The curved door of our delivery robot turns about the robot's vertical axis. This part holds the pane's lower edge and carries the door on its track. Radii are from that axis, heights from the track's top.

The pane is 3 mm acrylic, inner face at radius 223, covering 41 degrees to each side of its middle. It gets bonded in. The acetal track has a groove 10.4 mm wide on radius 215, with flat edges on both sides. Two 623 ball bearings (3 x 10 x 4) run flat in the groove and guide the door sideways, on M3 screws. Inside the door, a fixed sill starts 9.5 mm up and reaches out to radius 220.

The door weighs about 0.6 kg, and a push of 100 N at mid-height puts half on this edge. It travels 80 degrees, ending against rubber buffers. No grease near food. 2,000 a year.

The rail has to slide, locate and hold glue along a curve, and moulding gives all that in one piece. ABS bonds to acrylic and slides dry on acetal; at 0.6 kg the friction is only a newton or two.

A flat skin 2.5 mm thick spans radius 206 to 228 and rests on both edges of the track. On top, two thin walls form a channel 8.5 mm deep for the pane. It is 3.5 mm wide at the bottom and 3.8 at the mouth, which leaves room for adhesive and lets the mould open. The inner wall stays outside radius 220.8, clear of the sill.

The bearings hang below at 36 degrees to each side, far apart so that the door doesn't skew. Each sits on a raised pip 1.2 mm high and 5.2 across, which touches only the inner ring, so the outer one turns freely.

The skin runs on to 44 degrees, so the rail meets the buffers before the pane can.

The model, in FreeCAD:

```python
"""Lower rail."""

import FreeCAD as App
import Part
from FreeCAD import Vector
from math import cos, degrees, radians, sin


def around(angle, radius, z=0):
    """The place at that angle from the front."""
    return Vector(radius * sin(radians(angle)), -radius * cos(radians(angle)), z)


PANE_RADIUS, PANE_T, PANE_ANGLE = 223, 3, 41
TRACK_RADIUS = 215
RAIL_ANGLE, RAIL_SKIN, RAIL_HEIGHT, ROLLER_ANGLE, ROLLER_PIP = 44, 2.5, 11, 36, 1.2
FAR = 1000
UP = Vector(0, 0, 1)


def sector(inner, outer, half_angle, z):
    """The outline of a piece of a ring, centred on the front."""
    a, b, c = [around(angle, outer, z) for angle in (-half_angle, 0, half_angle)]
    d, e, f = [around(angle, inner, z) for angle in (half_angle, 0, -half_angle)]
    return Part.Wire([
        Part.Arc(a, b, c).toShape(),
        Part.LineSegment(c, d).toShape(),
        Part.Arc(d, e, f).toShape(),
        Part.LineSegment(f, a).toShape(),
    ])


def pane_loft(foot, head):
    """The room of the pane above the skin, with a margin at the foot and at the head."""
    outlines = []
    for z, margin in ((RAIL_SKIN, foot), (RAIL_HEIGHT, head)):
        half_angle = PANE_ANGLE + degrees(margin / PANE_RADIUS)
        outlines.append(sector(PANE_RADIUS - margin, PANE_RADIUS + PANE_T + margin, half_angle, z))
    return Part.makeLoft(outlines, True, True)


ROLLERS = [around(a, TRACK_RADIUS) for a in (-ROLLER_ANGLE, ROLLER_ANGLE)]
RAIL_OUTER = PANE_RADIUS + PANE_T + 2.4
inner = TRACK_RADIUS - 9

profile = [(inner, 0), (RAIL_OUTER, 0), (RAIL_OUTER - 0.1, RAIL_SKIN), (inner + 0.1, RAIL_SKIN)]
points = [around(-RAIL_ANGLE, radius, z) for radius, z in profile]
part = Part.Face(Part.makePolygon(points + points[:1])).revolve(Vector(0, 0, 0), UP, 2 * RAIL_ANGLE)

# the channel in which the pane is bonded
part = part.fuse(pane_loft(2.2, 2)).removeSplitter()
part = part.cut(pane_loft(0.25, 0.4))

# bears on the inner ring of a 623 bearing
pips = [Part.makeCylinder(2.6, ROLLER_PIP, p - UP * ROLLER_PIP) for p in ROLLERS]
holes = [Part.makeCylinder(1.55, 2 * FAR, p - UP * FAR) for p in ROLLERS]
part = part.fuse(pips).cut(holes)

result = part.removeSplitter()
Part.show(result)
```
